To let the user feel where dispensing ends and blow-out begins, a pipettor's rising link runs into this spring-loaded plunger, which then gives way by 2.5 mm and stops hard. It hangs from an aluminium deck 8 mm thick with a 4.2 mm hole, and the link's rounded bronze head, 4 mm wide, arrives 25.8 mm below the deck's underside within 0.4 mm of the hole's axis. A coil spring, 8 mm inside and 10.4 mm outside, presses down with 36 N at its fitted length of 22.8 mm and with 45 N at the hard stop, where the link pushes with up to 140 N; a wall stands 7 mm behind the axis, and the yearly need is 300.

Three diameters on one turned piece do three jobs. The lowest is a disc of 11 mm, 3 mm thick: the link meets its face, and the spring sits on its back. It clears the wall by at least 1.5 mm.

Above it a 7.2 mm stem guides the spring from inside, with 0.4 mm all round. The stem ends in a shoulder 2.5 mm below the deck, and this is the hard stop. It presses on the deck with 140 − 45 = 95 N over 27 mm², or 3.5 MPa, which aluminium takes easily.

The top is an M4 thread that slides in the 4.2 mm hole. A nut on the deck holds the plunger up against the spring's 36 N, so the preload is there before the link arrives. Two flats, 10 mm apart on the disc, hold the plunger while the nut is turned.

303 stainless turns cleanly and needs no coating on the struck face.

CAD program (build123d, mm):

```python
"""Plunger. Its face is the first stop, its shoulder against the deck the second.
z = 0 is the face that the link meets, with the thread upward; at rest the deck's underside lies at z = 25.8.
DECK_Z, ROCKER_Z and PLUNGER_Z are heights above the underside of the pipettor's cylinder block."""

from build123d import *

STROKE, BLOW_OUT = 15.9, 2.5  # 200 microlitres, and 31 more
DECK_Z = 131
DECK_T = 8
DECK_TOP = DECK_Z + DECK_T
ROCKER_Z = 92
HALF = (STROKE + BLOW_OUT) / 2
LINK_R = 6.5
PLUNGER_Z = ROCKER_Z - HALF + STROKE + LINK_R
STANDING = (Align.CENTER, Align.CENTER, Align.MIN)


def outline(*corners):
    """A polygon; a third number rounds that corner."""
    Polygon(*[corner[:2] for corner in corners], align=None)
    for u, v, radius in (corner for corner in corners if len(corner) == 3):
        fillet(vertices().sort_by_distance((u, v, 0))[0], radius)


def turned(*corners):
    """A half section of (radius, z) corners, revolved."""
    with BuildPart() as part:
        with BuildSketch(Plane.XZ):
            outline(*corners)
        revolve(axis=Axis.Z)
    return part.part


shoulder, end = DECK_Z - BLOW_OUT - PLUNGER_Z, DECK_TOP + 6.5 - PLUNGER_Z
with BuildPart() as part:
    add(turned((0, 0), (5.2, 0), (5.5, 0.3), (5.5, 3), (3.6, 3), (3.6, shoulder), (2, shoulder), (2, end - 0.5), (1.5, end), (0, end)))
    Box(12, 10, end, align=STANDING, mode=Mode.INTERSECT)  # spanner flats

result = part.part
```
